This part collects the torque of three planets and delivers it to a customer's hub. Heights run from its rear end toward the output.

- Planets: 34.2 mm across, 22.8 wide with their washers, middle at 16, at a radius of 27 mm. They go in from the side.
- Their pins enter from the rear: 15.07 mm head, 15 mm track, shoulder at 27.5, then a 12.04 mm tip to 33.2.
- A sun gear, 23.4 mm across, reaches in to 27.5.
- Room round the cage: 84 mm across, from -0.5 to 34. The planets reach beyond it, to 88.2 mm across, into the teeth of a fixed ring gear.
- Bearings, 35 mm bore, at 34 to 48 and 50 to 64; nut M35 x 1.5 at 64 to 71.5.
- Customer's hub: shaft 25 h7 from 72.5 to 122.5, key 8 x 7 x 40, M10 thread in the end.
- Torque 220 N m, 440 in an emergency stop; 2,000 N across the shaft at 97.5, 1,400 N along it.
- 1,500 a year.

Each pin carries 220 / (3 x 0.027) = 2,720 N. Held at one end it would tilt under its planet, so the rear is a cage with two cheeks, 4.5 and 6 mm thick. Cage and shaft are one piece, with no joint to slip.

From bar, an 82 mm cage on a 25 mm shaft would start at 5.1 kg and mostly become chips. At 1,500 a year it is forged in 42CrMo4, turned, drilled, windowed from three sides, quenched and tempered, and ground.

The windows are 42 by 23 mm, and planets with their washers slide in past a chamfered edge. The rear pin holes are 15.03 mm, so the pin's track passes untouched; the front ones are 12 mm, and the pin's shoulder stops there. A 30 mm bore, 28.5 deep, clears the sun. The windows go in to 7 mm from the axis: their floors meet at a radius of 14 mm, inside the bore's 15, and nothing is left between them. Floors at 8.5 mm would meet at 17 and leave three splinters standing between the cheeks beside the sun, 23 mm long, 2.4 wide and 2 thick, which could break off into the teeth.

A 41 mm shoulder takes the bearings. The shaft is weakest at the keyway, 4 mm deep: on the 21 mm circle that clears it, 440 N m gives 242 MPa.

The part in build123d (millimetres):

```python
"""Output carrier. It is built from its rear end, z = 0, toward the output; X_ sizes start 71 mm behind that end."""

import math
from build123d import *

SLIP = 0.03  # play of the rear pin holes over the pins' track
SEAT_FIT = 0.01  # on a k5 journal
EDGE = 0.5
MOUTH = 0.3
DRILL_POINT = 140
PITCH = {3: 0.5, 5: 0.8, 6: 1, 8: 1.25, 10: 1.5}
FINE_RELIEF = 2.5
BEARING_BORE = 35
BEARING_W = 14
JOURNAL_D = BEARING_BORE + SEAT_FIT
X_MOUNT = 138.5
SHOULDER_D = 41
NUT_RELIEF_D = 32.7
MODULE = 0.9
SUN_TEETH = 24
PLANET_TEETH = 36
PLANETS = 3
ORBIT = MODULE * (SUN_TEETH + PLANET_TEETH) / 2
PLANET_ANGLES = [90 + 360 / PLANETS * k for k in range(PLANETS)]
X_PLANETS = 87
PIN_D = 15
PIN_TIP_D = 12
PIN_HEAD_HOLE = PIN_D + SLIP  # the needles' track passes through it untouched
X_CAGE, CAGE_D, CAGE_L, CAGE_BORE, CAGE_BORE_DEPTH = 71, 82, 33.5, 30, 28.5
WINDOW_W, WINDOW_L, WINDOW_R, WINDOW_FLOOR, WINDOW_LEAD_IN = 42, 23, 5, 7, 1  # the floors meet at twice their distance from the axis, which must lie inside the bore
PILOT_L = 4
SHAFT_D, X_COLLAR, X_END, COLLAR_NOSE_D = 25, 143.5, 193.5, 31
KEYWAY_W, KEYWAY_L, KEYWAY_DEPTH, KEYWAY_SETBACK = 8, 40, 4, 5  # left empty; an 8 x 7 x 40 key goes in with the driven hub
END_THREAD, END_MOUTH_D = 22, 12.5  # as deep as DIN 332, with a plain 90 degree mouth
X_OUTPUT_BEARING = X_CAGE + CAGE_L + 0.5
X_RIB, OUTPUT_SPAN = X_OUTPUT_BEARING + BEARING_W, 2  # a rib of the front housing stands between the outer rings
X_OUTPUT_NUT = X_RIB + OUTPUT_SPAN + BEARING_W


def polar(radius, angle):
    return radius * math.cos(math.radians(angle)), radius * math.sin(math.radians(angle))


def point_of(d):
    """The length of a drill's point."""
    return d / 2 / math.tan(math.radians(DRILL_POINT / 2))


def core_of(size):
    return round(size - PITCH[size] + 0.01, 1)


def drilled_for(size, depth):
    return depth + 3 * PITCH[size]


def relief_at(d, x):
    """A thread's relief that reaches just past the bearing's face at x: diameter, from, to."""
    return d, x + EDGE - FINE_RELIEF, x + EDGE


PIN_POINTS = [polar(ORBIT, a) for a in PLANET_ANGLES]


def chamfered(rows, side):
    """An outline as (radius, z) with its chamfers cut. side is 1 for an outside and -1 for a bore."""
    corners = [Vector(row[0] / 2, row[1]) for row in rows]
    corners = [corners[0] - Vector(side, 0), *corners, corners[-1] - Vector(side, 0)]
    points = []
    for row, before, corner, after in zip(rows, corners, corners[1:], corners[2:]):
        cut = [corner + (other - corner).normalized() * row[2] for other in (before, after)] if len(row) > 2 else [corner]
        points += [(p.X, p.Y) for p in cut]
    return points


def half_section(outside, bore=None):
    """The sketch that is revolved about z."""
    inside = chamfered(bore, -1) if bore else [(0, outside[0][1]), (0, outside[-1][1])]
    with BuildSketch(Plane.XZ) as section:
        Polygon(*chamfered(outside, 1), *inside[::-1], align=None)
    return section.sketch


def hole_tool(d, depth, core=None, core_depth=None, mouth=MOUTH):
    """A hole from z = 0 downward with a chamfered mouth; where a core is given, its drill runs on below it."""
    rows = [(core, -core_depth), (core, -depth)] if core else []
    rows += [(d, -depth), (d, -mouth), (d + 2 * mouth, 0)]
    tip = -core_depth - point_of(core) if core else -depth
    with BuildPart() as tool:
        revolve(half_section(rows, [(0, tip), (0, 0)]), Axis.Z)
    return tool.part


def band(d, start, end, bore=0):
    """A disc or ring between two heights, for grooves."""
    with BuildPart() as tool:
        with BuildSketch(Plane.XY.offset(start)):
            Circle(d / 2)
            if bore:
                Circle(bore / 2, mode=Mode.SUBTRACT)
        extrude(amount=end - start)
    return tool.part


def from_below(z, points):
    return Locations(*[Pos(x, y, z) * Rot(180, 0, 0) for x, y in points])


def keyway(shaft_d, z, length, width, depth, angle=0):
    """A keyway with round ends along z, centred at z, that opens toward the angle."""
    floor = Plane(origin=(*polar(shaft_d / 2 - depth, angle), z), x_dir=(0, 0, 1), z_dir=(*polar(1, angle), 0))
    with BuildPart() as tool:
        with BuildSketch(floor):
            SlotOverall(length, width)
        extrude(amount=depth + 1)
    return tool.part


def from_origin(origin, rows):
    """Rows given by their stations, measured from a piece's own origin."""
    return [(d, z - origin, *edge) for d, z, *edge in rows]


X_WINDOW = (X_PLANETS - WINDOW_L / 2, X_PLANETS + WINDOW_L / 2)
CARRIER_L = X_END - X_CAGE
CARRIER_GROOVE = relief_at(NUT_RELIEF_D, X_OUTPUT_NUT - X_CAGE)
WAIST_D = CAGE_D - 2 * WINDOW_LEAD_IN  # its flanks are the lead-in of all three windows
CAGE_WAIST = from_origin(X_CAGE, [(CAGE_D, X_WINDOW[0] - WINDOW_LEAD_IN), (WAIST_D, X_WINDOW[0]), (WAIST_D, X_WINDOW[1]), (CAGE_D, X_WINDOW[1] + WINDOW_LEAD_IN)])
CARRIER_OUTSIDE = [(CAGE_D, 0, EDGE), *CAGE_WAIST, *from_origin(X_CAGE, [
    (CAGE_D, X_CAGE + CAGE_L, EDGE), (SHOULDER_D, X_CAGE + CAGE_L), (SHOULDER_D, X_OUTPUT_BEARING), (JOURNAL_D, X_OUTPUT_BEARING), (JOURNAL_D, X_CAGE + CARRIER_GROOVE[1]),
    (BEARING_BORE, X_CAGE + CARRIER_GROOVE[2]), (BEARING_BORE, X_MOUNT + PILOT_L), (COLLAR_NOSE_D, X_COLLAR), (SHAFT_D, X_COLLAR), (SHAFT_D, X_END, 1)])]
KEYWAY_Z, KEYWAY_ANGLE, WINDOW_Z = CARRIER_L - KEYWAY_SETBACK - KEYWAY_L / 2, 270, X_PLANETS - X_CAGE

with BuildPart() as carrier:
    revolve(half_section(CARRIER_OUTSIDE), Axis.Z)
    add(band(SHOULDER_D, *CARRIER_GROOVE[1:], CARRIER_GROOVE[0]), mode=Mode.SUBTRACT)
    with from_below(0, [(0, 0)]):
        add(hole_tool(CAGE_BORE, CAGE_BORE_DEPTH, mouth=EDGE), mode=Mode.SUBTRACT)
    with from_below(0, PIN_POINTS):
        add(hole_tool(PIN_HEAD_HOLE, WINDOW_Z), mode=Mode.SUBTRACT)
        Hole(PIN_TIP_D / 2, CAGE_L)
    with BuildSketch(*[Plane(origin=(*polar(WINDOW_FLOOR, a), WINDOW_Z), x_dir=(0, 0, 1), z_dir=(*polar(1, a), 0)) for a in PLANET_ANGLES]):
        RectangleRounded(WINDOW_L, WINDOW_W, WINDOW_R)
    extrude(amount=CAGE_D / 2, mode=Mode.SUBTRACT)
    add(keyway(SHAFT_D, KEYWAY_Z, KEYWAY_L, KEYWAY_W, KEYWAY_DEPTH, KEYWAY_ANGLE), mode=Mode.SUBTRACT)
    with Locations((0, 0, CARRIER_L)):
        add(hole_tool(10, END_THREAD, core_of(10), drilled_for(10, END_THREAD), (END_MOUTH_D - 10) / 2), mode=Mode.SUBTRACT)

result = carrier.part
```
